This piece closes a toy bulldozer's red cab from below, makes its windows look dark, and carries the blade. 50,000 a year, no paint. Datum: the cab's pivot.

The cab's walls are 1.6 thick. Its windscreen leans back 30 degrees, its outer face passing 56.3 ahead and 9.5 up. The roof leaves 45 of height. The cab's lower edge is 7 up at the rear and falls to 9.7 below at 72 ahead.

Cab screw posts: at 28 either side, 39 ahead, and at 32 either side, 6 ahead and 6 behind. Two pivot brackets seat under the rear four.

The blade's top face lies 8.8 below the pivot; its two screws are 7 either side, 55 ahead.

Lowered, the cab rests on two chassis ears, 2.4 wide, 14.4 either side, their tops 13.5 below and reaching under 47.7 ahead. A hand on the roof puts 30 N on them together.

Dark windows without paint mean something black behind the openings, so the floor rises into a black dome. It stands 0.5 mm behind the windscreen and side walls and reaches 42 above the pivot. Being hollow, with 1.3 mm walls and 2 mm rounded edges, it moulds in one with the floor, in ABS, fed at the dome's top where the roof hides the mark.

The floor is 1.6 thick and follows the cab's lower edge. Six holes pass the cab's screws. The rear four screws clamp the brackets too.

The blade hangs on two bosses that enter it by 0.8 to locate it, and take screws about 12 mm deep. Two cross walls, 65 and 47.7 ahead of the pivot, and a rib through each boss spread the blade's load into the floor.

The rear cross wall runs down into two feet, 5.8 wide at the top, which stand on the ears. They take about 15 N each in line with the wall.

CAD program (CadQuery, mm):

```python
"""Cab bottom. The origin is the vehicle's, on the ground midway between the axles: the cab's pivot lies at y = -20, z = 60, and ahead is -y."""

import math
import cadquery as cq

WALL = 1.6
CORNER_R = WALL / 2
SEAT_R = 0.3
DRAFT = 1
FINE_DRAFT = 0.5
LONG = 14
PILOT = 2.1
CLEAR = 2.9
BOSS = 5.4
WELL_OUT = 8.5
NEST = 0.8  # how far a boss enters the piece that it locates
WHEEL_R = 27
TRACK_CROWN = 4
AXLE_Z = WHEEL_R + TRACK_CROWN
CENTRES = (14.3, 13.25, 13.25, 13.25)
TRAIN_ANGLES = (145, 161, 180, 167)
MOTOR_Z = AXLE_Z + sum(centres * math.sin(math.radians(angle)) for centres, angle in zip(CENTRES, TRAIN_ANGLES))
SEAM_Z = round(MOTOR_Z, 1)
PIVOT_Y = -20
BRACKET_SCREW_X = 32
BRACKET_PITCH = 12
WINDSCREEN = ((0, -76.3, 69.5), (0, -1, 0.59))
CAB_SIDE = ((19, -50, 109), (1, -0.08, 0.135))
CAB_BACK = [((0, -20.6, 110.8), (0, 1, 0.55)), ((0, -1.3, 67), (0, 1, 0.05))]
ARMS = [(-96, 26.2, 50.8, 2.5), (-90, 27.3, 56.3, 2.6), (-83, 29, 61.8, 3), (-75, 31.3, 67, 3.5), (-64, 34.3, 72.9, 4), (-46, 38, 80.3, 5), (-29, 39.8, 85.8, 5.5), (-17, 40.4, 88.6, 5.5), (-7, 40.4, 88.4, 5.5), (2, 40.4, 85, 5.5)]
ARM_LEAN = 9  # degrees
CAB_Z = 67
CAB_SILL = [(-100, 50.3), (-92, 50.3), (-78, 59, 30), (-48, CAB_Z, 100), (10, CAB_Z)]
LINER_TOP, LINER_BACK, LINER_R = 102, -22, 2
CAB_SCREWS, CAB_PAD_Z = [(28, -59), (-28, -59)], 62.5
BRACKET_SCREWS = [(s * BRACKET_SCREW_X, PIVOT_Y + t * BRACKET_PITCH / 2) for s in (1, -1) for t in (1, -1)]
SEAT_Y, SEAT_HALF, FOOT_W = (-85, -67.7), 19, 5.8  # the two cross walls that the blade is screwed against
BLADE_TOP = 51.2
TAB_HALF = 12.3
BLADE_SCREWS = [(7, -75), (-7, -75)]


def winding(corners):
    """1 if the corners run anticlockwise, else -1."""
    return int(math.copysign(1, sum(a[0] * b[1] - a[1] * b[0] for a, b in zip(corners, corners[1:] + corners[:1]))))


def outline(sketch, corners):
    """A closed wire on a workplane through corners (u, v) or (u, v, radius)."""
    spots = [cq.Vector(c[0], c[1]) for c in corners]
    for k, corner in enumerate(corners):
        at, radius = spots[k], corner[2] if len(corner) > 2 else 0
        back, on = (spots[k - 1] - at).normalized(), (spots[(k + 1) % len(spots)] - at).normalized()
        half = back.getAngle(on) / 2
        reach = radius / math.tan(half)
        start = at + back * reach
        sketch = sketch.lineTo(start.x, start.y) if k else sketch.moveTo(start.x, start.y)
        if radius:
            middle, end = at + (back + on).normalized() * (radius / math.sin(half) - radius), at + on * reach
            sketch = sketch.threePointArc((middle.x, middle.y), (end.x, end.y))
    return sketch.close()


def inset(corners, by):
    """The same corners, moved inward."""
    spots, turn, moved = [cq.Vector(c[0], c[1]) for c in corners], winding(corners), []
    for k, corner in enumerate(corners):
        before, after = (spots[k] - spots[k - 1]).normalized(), (spots[(k + 1) % len(spots)] - spots[k]).normalized()
        inward = cq.Vector(-before.y - after.y, before.x + after.x) * (turn / (1 + before.dot(after)))
        radius = corner[2] - math.copysign(1, turn * before.cross(after).z) * by if len(corner) > 2 and corner[2] else 0
        moved.append((corner[0] + inward.x * by, corner[1] + inward.y * by, radius if radius > 0.25 else 0))
    return moved


def slope(degrees):
    return math.tan(math.radians(degrees))


def inside_corner(solid, edge, least):
    """Whether the solid's faces turn by more than the least angle at this edge and leave a hollow there."""
    middle = edge.positionAt(0.5)
    normals = [face.normalAt(middle) for face in edge.ancestors(solid, "Face").Faces()]
    if len(normals) != 2:
        return False
    first, second = normals
    return math.degrees(first.getAngle(second)) > least and solid.isInside(middle + (second - first) * 0.05)


def corners_of(part, least=30):
    """The inside corners of a part."""
    solid = part.solids().val()
    return part.edges().filter(lambda edge: inside_corner(solid, edge, least))


def wall(x, y, length, width, top=85):
    """An upright wall that has this length and width at the blade's top and widens upward."""
    height = top - BLADE_TOP
    grown = 2 * height * slope(FINE_DRAFT)
    return cq.Workplane("YX", origin=(x, y, top)).rect(width + grown, length + grown).extrude(height, taper=FINE_DRAFT)


def posts(spots, diameter, start, end, draft):
    """Round bosses or holes of this diameter at start, widening by the draft toward end."""
    height = end - start
    post = cq.Solid.makeCone(diameter / 2, diameter / 2 + height * slope(draft), height)
    return cq.Workplane("XY", origin=(0, 0, start)).pushPoints(spots).eachpoint(lambda spot: post.moved(spot), True)


def behind(solid, facets, sunk=0):
    """What is left of a solid behind these facets; one that looks sideways stands on both sides."""
    for (x, y, z), (a, b, c) in facets:
        for side in (1, -1) if a else (1,):
            normal = cq.Vector(side * a, b, c).normalized()
            facet = cq.Plane(cq.Vector(side * x, y, z) - normal * sunk, normal=normal)
            solid = solid.cut(cq.Workplane(facet).box(400, 400, 200, centered=(True, True, False)))
    return solid


def arms(sunk):
    """The hood and both loader arms, lofted through their rows and closed at the back."""
    sections = []
    for k, (y, half, top, radius) in enumerate(ARMS):
        before, after = ARMS[max(k - 1, 0)], ARMS[min(k + 1, len(ARMS) - 1)]
        foot = half + (top - 40) * slope(ARM_LEAN) - sunk * 1.04
        top -= sunk * math.hypot(1, (after[2] - before[2]) / (after[0] - before[0]))
        half, radius = foot - (top - 40) * slope(ARM_LEAN), max(radius - sunk, 0.9)
        row = cq.Workplane("XZ", origin=(0, y, 0))
        sections.append(outline(row, [(-foot, 40), (foot, 40), (half, top, radius), (-half, top, radius)]).val())
    return behind(cq.Workplane(obj=cq.Solid.makeLoft(sections)), CAB_BACK, sunk)


def under_sill(raised=0):
    """All that lies under the cab's lower edge."""
    side = cq.Workplane("YZ", origin=(-70, 0, 0))
    return outline(side, inset([*CAB_SILL, (10, 30), (-100, 30)], -raised)).extrude(140)


def liner(sunk):
    """The dark dome that stands behind the cab's slots and windows."""
    dome = cq.Workplane("XY", origin=(-40, -100, 50)).box(80, 110, 65, centered=False)
    dome = behind(dome, [WINDSCREEN, CAB_SIDE], WALL + 0.5 + sunk)
    dome = behind(dome, [((0, 0, LINER_TOP), (0, 0, 1)), ((0, LINER_BACK, LINER_TOP), (0, 1, 0.04))], sunk)
    return dome.edges("not <Z").fillet(LINER_R - sunk)


front, rear = SEAT_Y
beneath = under_sill(0.8).union(liner(0.6))

# floor and dome
floor = under_sill(WALL).intersect(arms(WALL + 0.3))
floor = floor.cut(cq.Workplane("XY", origin=(0, -96.5, 55)).box(140, 20, 30))
floor = floor.union(liner(0))
floor = corners_of(floor).fillet(CORNER_R)
floor = floor.cut(liner(1.3)).cut(under_sill())

# the blade's seat
seat = wall(0, front, 2 * TAB_HALF, 1.2).union(wall(0, rear, 2 * SEAT_HALF, 1.3))
for x, _ in BLADE_SCREWS:
    seat = seat.union(wall(x, (front + rear) / 2, 1.2, rear - front))
seat = seat.union(posts(BLADE_SCREWS, BOSS, BLADE_TOP - NEST, 85, FINE_DRAFT))
floor = floor.union(seat.intersect(beneath))
floor = floor.union(wall(0, rear, 60, 1.3).intersect(liner(0.6)).cut(under_sill()))
feet = (
    cq.Workplane("YX", origin=(0, rear, BLADE_TOP))
    .pushPoints([(0, SEAT_HALF - FOOT_W / 2), (0, FOOT_W / 2 - SEAT_HALF)])
    .rect(1.3, FOOT_W)
    .extrude(BLADE_TOP - SEAM_Z, taper=FINE_DRAFT)
)
floor = floor.union(feet)  # stand on the chassis' ears
floor = (
    corners_of(floor, least=25)
    .filter(lambda edge: edge.positionAt(0.5).y < rear + 2 and edge.positionAt(0.5).z > BLADE_TOP + 0.1 and edge.Length() > 3)
    .fillet(SEAT_R)
)

# holes for self-tapping screws, with a lead-in
depth = LONG + 0.7 - WALL
pilot = (
    cq.Workplane("XZ")
    .polyline([(0, 0), (PILOT / 2 + 0.35, 0), (PILOT / 2, 0.5), (PILOT / 2 - depth * slope(FINE_DRAFT), depth), (0, depth)])
    .close()
    .revolve(360, (0, 0), (0, 1))
)
for x, y in BLADE_SCREWS:
    floor = floor.cut(pilot.translate((x, y, BLADE_TOP - NEST)))

# wells and holes for the cab's and the bracket's screws
floor = floor.union(under_sill(0.8).intersect(posts(CAB_SCREWS, WELL_OUT, CAB_PAD_Z, 70, DRAFT)))
floor = floor.cut(posts(CAB_SCREWS, BOSS + 0.1, CAB_PAD_Z + 2.4, 72, DRAFT))
floor = floor.cut(cq.Workplane("XY", origin=(0, 0, CAB_Z + 1)).pushPoints(BRACKET_SCREWS).circle(BOSS / 2).extrude(71 - CAB_Z))
floor = floor.cut(cq.Workplane("XY", origin=(0, 0, 60)).pushPoints(CAB_SCREWS + BRACKET_SCREWS).circle(CLEAR / 2).extrude(12))

result = floor
```
